Inside a tilting X-ray detector one plate holds everything together. Datum: the tilt axis's height, in the middle; y across, z up.

On its back, two tilt brackets take M8 screws at y ±114.5, z −130 and 90, and two patient grips M8 at y ±268, z −68 and −112. A keypad takes M4 at y −270, z 20 and 180, with its lead at z 115. In front, the 16 kg detector stack stands on M4 pillars at y ±228, z −243 and 213. The face cover takes M4 screws from behind, at y ±262, z −246 and y ±240, z 238. Leads enter at y 0, z −90.

The housing leaves y ±290, z −266 to 252. A patient may hang 25 kg on one grip, 290 behind the plate. The detector tilts, so weight counts. 400 a year.

All the fixings lie in one plane, so a flat plate joins them without a weld. It is laser-cut from 6 mm 6061-T6, 566 x 507, and clears the housing by 4 mm or more.

The grip sets the strength. Its 245 N at 290 make 71 N m, which spread up and down the plate's side bar, about 36 N m each way. The bar is 78 wide, 69 beside a screw hole, and bends with about 86 MPa. The alloy yields near 240.

Three windows, 65, 170 and 65 wide and 390 high, take out 1.9 kg. The bars between them are 55 wide and run straight over the tilt brackets' screws, so the load goes directly to the brackets. The middle window lets the leads in.

M8 and M4 screws from the neighbours pass through clear holes. Only the four pillars screw into the plate itself, where 6 mm gives an M4 thread more than its own diameter.

CAD program (build123d, mm):

```python
"""Detector chassis, drawn lying flat: x is the brief's y, and y is its z. The back lies on z = 0, and z runs toward the detector stack."""

import math
from build123d import *

PX = (1, 0, 0)
PZ = (0, 0, 1)
PITCH = {3: 0.5, 4: 0.7, 5: 0.8, 6: 1, 8: 1.25, 10: 1.5, 16: 2}  # ISO 261, coarse
CLEARANCE = {3: 3.4, 4: 4.5, 5: 5.5, 6: 6.6, 8: 9, 10: 11}  # ISO 273, medium
PANEL_BACK = 90
PANEL_Z = -15
CHASSIS_T = 6
FACE_LOW = -272
BRACKET_Y, BRACKET_T, BRACKET_SCREWS = 107, 15, (-130, 90)
FACE_POSTS = [(side * y, z) for side in (-1, 1) for y, z in ((262, -246), (240, 238))]
DETECTOR_PITCH = 228
DETECTOR_SCREWS = [(a * DETECTOR_PITCH, PANEL_Z + b * DETECTOR_PITCH) for a in (-1, 1) for b in (-1, 1)]
KEYPAD_Y = -270
KEYPAD_Z = 115
KEYPAD_SCREWS = (20, 180)
GRIP_FLANGE = (12, 34, -125, -27)
GRIP_SCREWS = (-68, -112)
GRIP_PATH = [(PANEL_BACK - GRIP_FLANGE[0], 268, -42), (-100, 268, -42), (-197, 300, -170), (-135, 335, -297), (185, 335, -297), (185, 285, -297)]


def place(at, way=PZ, side=None):
    """At a point, with z along way and x along side."""
    return Plane(at, x_dir=side or (PX if abs(way[0]) < 1e-6 else (-way[1] * math.copysign(1, way[0]), abs(way[0]), 0)), z_dir=way).location


def level(points, z):
    return [(x, y, z) for x, y in points]


def path(corners, radii, closed=False):
    """Straights from corner to corner, each corner rounded with its radius."""
    points, edges, ends = [Vector(*c) for c in corners], [], []
    for k, (p, r) in enumerate(zip(points, radii)):
        if r and (closed or 0 < k < len(points) - 1):
            a, b = (points[k - 1] - p).normalized(), (points[(k + 1) % len(points)] - p).normalized()
            half = math.acos(a.dot(b)) / 2
            ends.append((p + a * (r / math.tan(half)), p + (a + b).normalized() * (r / math.sin(half) - r), p + b * (r / math.tan(half))))
        else:
            ends.append((p, None, p))
    for k, (first, middle, last) in enumerate(ends):
        if middle is not None:
            edges.append(Edge.make_three_point_arc(first, middle, last))
        following = ends[(k + 1) % len(ends)][0]
        if (closed or k < len(ends) - 1) and (following - last).length > 1e-6:
            edges.append(Edge.make_line(last, following))
    return Wire(edges)


def outline(points, r=0):
    """A face inside corners (x, y) or (x, y, radius); r is the radius of those that name none."""
    if sum(a[0] * b[1] - b[0] * a[1] for a, b in zip(points, points[1:] + points[:1])) < 0:
        points = points[::-1]
    return Face(path([p[:2] for p in points], [p[2] if len(p) > 2 else r for p in points], closed=True))


def panel(x0, x1, y0, y1, r=0):
    return outline([(x0, y0), (x1, y0), (x1, y1), (x0, y1)], r)


def spun(points):
    """A body of revolution about z, from (radius, z) corners."""
    return Solid.revolve(Plane.XZ * outline(points), 360, Axis.Z)


def drill(spots, way, d, depth, sink=0, ream=False, thread=0, blind=False):
    """Holes in the piece that is being built. A thread is drawn plain; under a blind one the core hole runs on and ends in the drill's point."""
    mouth = [(sink / 2, 0), (d / 2, (sink - d) / 2)] if sink else [(d / 2, 0)]
    core, run = (d - thread) / 2, depth + 2.5 * thread
    floor = [(core, depth), (core, run), (0, run + 0.6 * core)] if blind and thread else [(0, depth + 0.3 * d * blind)]
    with Locations(*[place(spot, way) for spot in spots]):
        add(spun([(0, 0), *mouth, (d / 2, depth), *floor]), mode=Mode.SUBTRACT)


def clear(spots, way, m, depth, sunk=False):
    """Clearance holes for screws of size m; countersinks to ISO 10642."""
    drill(spots, way, CLEARANCE[m], depth, sink=2.24 * m if sunk else 0)


def tap(spots, way, m, depth, blind=False):
    drill(spots, way, m, depth, thread=PITCH[m], blind=blind)


def housing_screws():
    """y and z of the screws through the housing's back, by size."""
    both = lambda y, heights: [(side * y, z) for side in (-1, 1) for z in heights]
    return {8: both(BRACKET_Y + BRACKET_T / 2, BRACKET_SCREWS) + both(GRIP_PATH[0][1], GRIP_SCREWS), 4: FACE_POSTS + [(KEYPAD_Y, z) for z in KEYPAD_SCREWS]}


with BuildPart() as chassis:
    with BuildSketch():
        add(panel(-283, 283, FACE_LOW + 13, 248, 16))
        for low, high in ((-205, -140), (-85, 85), (140, 205)):
            add(panel(low, high, -205, 185, 25), mode=Mode.SUBTRACT)
    extrude(amount=CHASSIS_T)
    for m, spots in housing_screws().items():
        clear(level(spots, 0), PZ, m, CHASSIS_T)
    tap(level(DETECTOR_SCREWS, 0), PZ, 4, CHASSIS_T)
    drill([(KEYPAD_Y, KEYPAD_Z, 0)], PZ, 10, CHASSIS_T)

result = chassis.part
```
